Three small gearmotors drive three screws in each digit of a robotic hand. This part holds the motors in line with the screws, under the frame's drive head. Positions are (x, y) in mm from the digit's axis.

- Screw axes: (±7.5, −11) and (0, 1). Around each, the head's flat underside has a 9.03 bore, empty for its first 5.5 mm.
- A 6 mm coupling turns in each bore, down to 0.2 mm above that underside.
- Tapped M2 holes in the head: (0, −14) and (0, −6.5), 4 deep.
- Motors: 8 mm across, with a nose threaded M7 × 0.5, 2 mm long.
- Each motor reacts with up to 20 mN m. The screws' thrust is taken elsewhere.
- Sliders pass at |x| above 6.4 where y exceeds −5.2 (that corner of theirs is rounded to 0.6), at |x| above 5.7 where y exceeds −2.8, and at |x| below 4 where y exceeds 6.8.
- Dry indoor use; 200 a year.

The job is alignment, since the load is only 20 mN m a motor. A flat plate milled from 6061 and anodised is enough.

It is 2 mm thick, the length of the motors' noses, so each M7 × 0.5 thread is used in full. The motors turn both ways, so medium threadlocker keeps their noses from unscrewing. Two round spigots, 8.97 across and 0.8 high, enter the front pair of 9.03 bores. They fix both position and angle; a third would only fight the first two. The motor's hole runs through each; even at the thread's crests, about 6.5 mm across, it clears the turning 6 mm coupling.

Two 2.2 mm holes on the centre line take the M2 screws, between the motors where a driver reaches them.

The outline follows the three drives as lobes. It narrows to 11 mm behind the front pair and ends at y = 6.6, so the sliders pass on each side and behind with 0.2 mm to spare.

CAD program (build123d, mm):

```python
"""Motor plate. It closes the drive head; two spigots in the front bearings' bores set the motors in line with the screws.
x and y are the digit's; z points up, and the head's underside is at z = -68.5."""

import math
from build123d import *

SMALL_CLEAR = 2.2
SCREW_X = 7.5
FRONT_Y = -11
REAR_Y = 1
SCREWS = {"left": (-SCREW_X, FRONT_Y), "right": (SCREW_X, FRONT_Y), "rear": (0, REAR_Y)}
BOND = 0.03  # the head's bores are so much over 9 mm, and the spigots so much under
NOTCH_R = 1.3
HEAD = (-68.5, -58)
HEAD_R = 5.6
HEAD_WAIST = 5.5
MOTOR_SHELF = (HEAD[0] - 2, HEAD[0])
PLATE_SPIGOT = 0.8
PLATE_SCREWS = [(0, -14), (0, -6.5)]
THRUST_BEARING = (4, 9, 4)  # 684: bore, outside, width
NOSE_D = 7
CUT = Mode.SUBTRACT


def joined(arcs):
    """A face from corners (start, middle, end), with straight lines between them."""
    edges = []
    for (a, m, b), (following, _, _) in zip(arcs, arcs[1:] + arcs[:1]):
        if (b - a).length > 1e-6:
            edges.append(Edge.make_three_point_arc(a, m, b))
        if (following - b).length > 1e-6:
            edges.append(Edge.make_line(b, following))
    return Face(Wire(edges))


def outline(corners):
    """A polygon; a third number rounds that corner."""
    arcs = []
    for k, c in enumerate(corners):
        p = Vector(*c[:2])
        if len(c) < 3 or not c[2]:
            arcs.append((p, p, p))
            continue
        u, v = ((Vector(*corners[i % len(corners)][:2]) - p).normalized() for i in (k - 1, k + 1))
        half = math.acos(u.dot(v)) / 2
        arcs.append((p + u * (c[2] / math.tan(half)), p + (u + v).normalized() * (c[2] / math.sin(half) - c[2]), p + v * (c[2] / math.tan(half))))
    return joined(arcs)


def both_sides(corners):
    """The corners of a symmetric outline, from those of its right half."""
    return [*corners, *[(-c[0], *c[1:]) for c in reversed(corners)]]


def extrude_z(sketch, z0, z1, mode=Mode.ADD):
    """Extrudes a plan (x, y)."""
    extrude(Plane.XY.offset(z0) * sketch, z1 - z0, dir=(0, 0, 1), mode=mode)


def disc(at, d):
    return Face(Wire.make_circle(d / 2)).moved(Location(at))


def holes_z(spots, d, z0, z1):
    for spot in spots:
        extrude_z(disc(spot, d), z0, z1, CUT)


FAR = 200


def head_plan(back):
    """Lobes round the three drives, with a notch on each side for a slider's tail, its blocks and its rail; then these corners."""
    front, lobe, side = FRONT_Y - HEAD_R, FRONT_Y + HEAD_R, SCREW_X + HEAD_R
    return outline(both_sides([(side, front, HEAD_R), (side, lobe, HEAD_R), (HEAD_WAIST, lobe, NOTCH_R), *back]))


with BuildPart() as plate:
    extrude_z(head_plan([(HEAD_WAIST, REAR_Y + HEAD_R, HEAD_WAIST)]), *MOTOR_SHELF)
    for side in ("left", "right"):
        extrude_z(disc(SCREWS[side], THRUST_BEARING[1] - BOND), HEAD[0], HEAD[0] + PLATE_SPIGOT)
    holes_z(SCREWS.values(), NOSE_D, -FAR, FAR)
    holes_z(PLATE_SCREWS, SMALL_CLEAR, -FAR, FAR)

result = plate.part
```
